- Removable top cover of a robot's hull. It carries customer equipment, a sensor pack and a junction box.
- Datum: hull middle, x forward, y left, in mm.
- Lies between hull sides 304 apart, on a foam seal squeezed to 2. The sides' tops stand 6 above the sills. A hatch ends at x −274, the front sill at 485.
- M6 threads below: x −230, −70, 90, 205, 310, 415 at y ±144; x 450 at y ±70.
- Sensor pack: four M8 screws at x 215 and 405, y ±50.
- Aerial sockets with M12 × 1 studs, 8 long: x 240 and 380 at y ±96; x 310 at y 96.
- Junction box: M4 threads in its feet at x 64 and 124, y ±75; six leads of 4 mm come down around x 88, y 0.
- Load: 1,000 N behind the box.
- Rain, mud, sun. 24 a year.

The load decides the thickness. Between the screw rows, 288 mm apart, 1,000 N in the middle gives 72 N m. Spread over 300 mm of length, that is 90 MPa in 4 mm sheet. In 3 mm it would be 160 MPa, about the least yield strength of 5052-H32. With the 2 mm seal, 4 mm also brings the top flush with the hull sides.

The deck is one flat laser-cut sheet, 755 × 302 mm, powder coated. That leaves 1 mm to each hull side and 2 mm to the hatch, so it lifts out straight. It will sag about 4 mm under the full load, which I accept for a part without ribs.

Screw holes are plain: 6.6 mm for the M6, 9 mm for the pack and 4.5 mm for the box. The five aerial holes are tapped M12 × 1, four turns in the sheet, so the sockets need no nuts below. A 40 mm hole passes the box's leads together with room for their bends.

CAD program (OpenSCAD, mm):

```openscad
// Deck.

$fn = 96;

// Clearance holes for M4, M6 and M8
CLEAR_4 = 4.5;
CLEAR_6 = 6.6;
CLEAR_8 = 9;
HULL_Y = 152;
DECK_T = 4;
DECK_Y = 151;
DECK_X = [-272, 483];
RAIL_W = 16;
RAIL_Y = HULL_Y - RAIL_W / 2;
DECK_SCREWS = [for (x = [-230, -70, 90], y = [-RAIL_Y, RAIL_Y]) [x, y]];
STEP_SCREWS = [[450, -70], [450, 70]];
PACK_X = 310;
PACK_FEET = [for (x = [-95, 95], y = [-50, 50]) [x, y]];
GUARD_SCREWS = [for (x = [-105, 0, 105], y = [-RAIL_Y, RAIL_Y]) [x, y]];
COAX_PORTS = [[70, 96], [-70, 96], [-70, -96], [70, -96], [0, 96]];
BOX_X = 88;
BOX_SCREWS = [for (x = [-24, 36], y = [-75, 75]) [x, y]];
BOX_PORT_D = 40;
COAX_D = 12;
CORNER_R = 5;
eps = 0.1;

// Through holes square to the deck.
module drilled(d, spots) {
    for (spot = spots)
        translate([spot[0], spot[1], -eps])
            cylinder(d = d, h = DECK_T + 2 * eps);
}

function in_pack(spots) = [for (p = spots) [PACK_X + p[0], p[1]]];

BOX_FEET = [for (p = BOX_SCREWS) [BOX_X + p[0], p[1]]];

module panel(x0, x1, half, t) {
    linear_extrude(t)
        offset(r = CORNER_R)
            translate([x0 + CORNER_R, -half + CORNER_R])
                square([x1 - x0 - 2 * CORNER_R, 2 * (half - CORNER_R)]);
}

module deck() {
    difference() {
        panel(DECK_X[0], DECK_X[1], DECK_Y, DECK_T);
        drilled(CLEAR_6, concat(DECK_SCREWS, STEP_SCREWS, in_pack(GUARD_SCREWS)));
        drilled(CLEAR_8, in_pack(PACK_FEET));
        drilled(COAX_D, in_pack(COAX_PORTS));
        drilled(CLEAR_4, BOX_FEET);
        drilled(BOX_PORT_D, [[BOX_X, 0]]);
    }
}

deck();
```
